- Long horizontal member of a cargo robot's box frame. The same piece also serves as a bearer under the cargo floor.
- It fits between two upright or cross profiles whose faces are 760 mm apart. These are 20 mm square, with slots 6.2 wide.
- The frame's corner connectors have a 4.1 mm pin along the rail's axis and a 7 mm barrel across it, 24 mm from each joint face.
- Wall panels with soft edging need a slot 6.2 wide and 6 deep along the rail. Customers also clamp accessories in it.
- Worst load, as a bearer: 981 N midway between supports 378 mm apart.
- Dry indoor use, in sight.
- 160 a year.

The rail must be a beam, a panel frame and a mounting track at once, so I take stock 20 mm T-slot profile in 6063-T6, bought black anodised. A plain tube would need added channels for the panels.

Treated as a simple span, the bearer sees 981 × 378/4 = 93 N m. The slotted section has about 730 mm³, so the stress is 127 MPa, within what 6063-T6 carries.

Each piece is sawn to 760 mm. Two 7 mm holes go right through, 24 mm from the ends, for the connector barrels; the profile's own 4.2 mm core takes the pins. Nothing else is machined, and both ends are alike, so one piece serves all eight places. The sawn ends stay bare because they butt against other profiles.

CAD program (OpenSCAD, mm):

```openscad
// Long rail.

$fn = 96;

LENGTH = 800;
PROFILE = 20;  // 20 series, slot 6, core for M5
PROFILE_R = 1.5;
CORE_HOLE = 4.2;
SLOT = 6.2;
LIP = 1.8;
SLOT_INNER = 11;
SLOT_SIDE = 3.4;
SLOT_DEPTH = 6;
SLOT_FLOOR = 5.8;
HALF = PROFILE / 2;
LONG_RAIL = LENGTH - 2 * PROFILE;
ANCHOR_SET = 24;
ANCHOR_HOLE = 7;
eps = 0.01;

// One T-slot, open toward +y.
module slot_outline() {
    polygon([
        [-SLOT / 2, HALF + eps],
        [-SLOT / 2, HALF - LIP],
        [-SLOT_INNER / 2, HALF - LIP],
        [-SLOT_INNER / 2, HALF - SLOT_SIDE],
        [-SLOT_FLOOR / 2, HALF - SLOT_DEPTH],
        [SLOT_FLOOR / 2, HALF - SLOT_DEPTH],
        [SLOT_INNER / 2, HALF - SLOT_SIDE],
        [SLOT_INNER / 2, HALF - LIP],
        [SLOT / 2, HALF - LIP],
        [SLOT / 2, HALF + eps]
    ]);
}

// 20 x 20
module profile_section() {
    difference() {
        offset(r = PROFILE_R)
            square(PROFILE - 2 * PROFILE_R, center = true);
        for (a = [0, 90, 180, 270])
            rotate(a) slot_outline();
        circle(d = CORE_HOLE);
    }
}

module anchor_holes(length) {
    for (along = [ANCHOR_SET, length - ANCHOR_SET])
        translate([0, 0, along])
            rotate([90, 0, 0])
                cylinder(d = ANCHOR_HOLE, h = PROFILE + 2 * eps, center = true);
}

difference() {
    linear_extrude(height = LONG_RAIL) profile_section();
    anchor_holes(LONG_RAIL);
}
```
